At each end of a nitrogen manifold on a furnace head, one pipe has to split the flow equally between two upright rubber hoses, 90 mm apart, with a bore of 4 mm. Taking the hoses' upper ends as the datum, each hose needs 12 mm of pipe inside it, the supply pipe of 4.76 mm diameter and 3.36 mm bore arrives horizontally, midway between the hoses and square to the line through them, with its axis 10.5 mm up, and another pipe runs above, with its underside at 14.6 mm. For cleaning, the manifold is lifted by hand at the supply joint and each wetted hose resists with about 17 N; the place is cool, and 240 pieces a year are needed.

Equal flow to two hoses asks for two equal ways from the supply, so this is a symmetrical bow with its inlet in the middle. One length of 316L tube, 4.76 x 0.7 mm, is bent twice; a fabricated tee with elbows would add joints that can leak. The tube stretches the 4 mm hoses, which then seal and hold by themselves.

The bends have a 10 mm radius. With the axis 10.5 mm above the hoses, that leaves 12.5 mm of straight leg, of which the hose takes 12. The top of the bow stays 1.7 mm below the pipe above it.

The inlet is a 3.3 mm hole through one wall, just under the bore of the supply pipe that is welded over it. It lies in the side of the tube, where lifting strains it least. Beside the hole, two hoses that resist with 17 N each give 17 x 45 / 6.7 mm³ = 114 MPa, below the 205 MPa or so at which 316L yields.

The part in CadQuery (millimetres):

```python
"""Inner bow. The hoses' upper ends lie at z = 299.5."""

import cadquery as cq

PURGE_D = 4.76
PURGE_WALL = 0.7
PURGE_R = 10
TEE_HOLE = 3.3
INNER_Y = 45
INNER_JOINT, JOINT_GAP = 274.5, 26  # middle of a hose, and the gap there between the two pipes that it joins; each stands 12 deep in it
INNER_Z = 310

end_z = INNER_JOINT + JOINT_GAP / 2

path = (
    cq.Workplane("YZ")
    .moveTo(-INNER_Y, end_z)
    .lineTo(-INNER_Y, INNER_Z - PURGE_R)
    .tangentArcPoint((-INNER_Y + PURGE_R, INNER_Z), relative=False)
    .lineTo(INNER_Y - PURGE_R, INNER_Z)
    .tangentArcPoint((INNER_Y, INNER_Z - PURGE_R), relative=False)
    .lineTo(INNER_Y, end_z)
)

tee_hole = (
    cq.Workplane("YZ", origin=(0, 0, INNER_Z))
    .circle(TEE_HOLE / 2)
    .extrude(-PURGE_D)
)

bow = (
    cq.Workplane("XY", origin=(0, -INNER_Y, end_z))
    .circle(PURGE_D / 2)
    .circle(PURGE_D / 2 - PURGE_WALL)
    .sweep(path)
    .cut(tee_hole)
)

result = bow
```
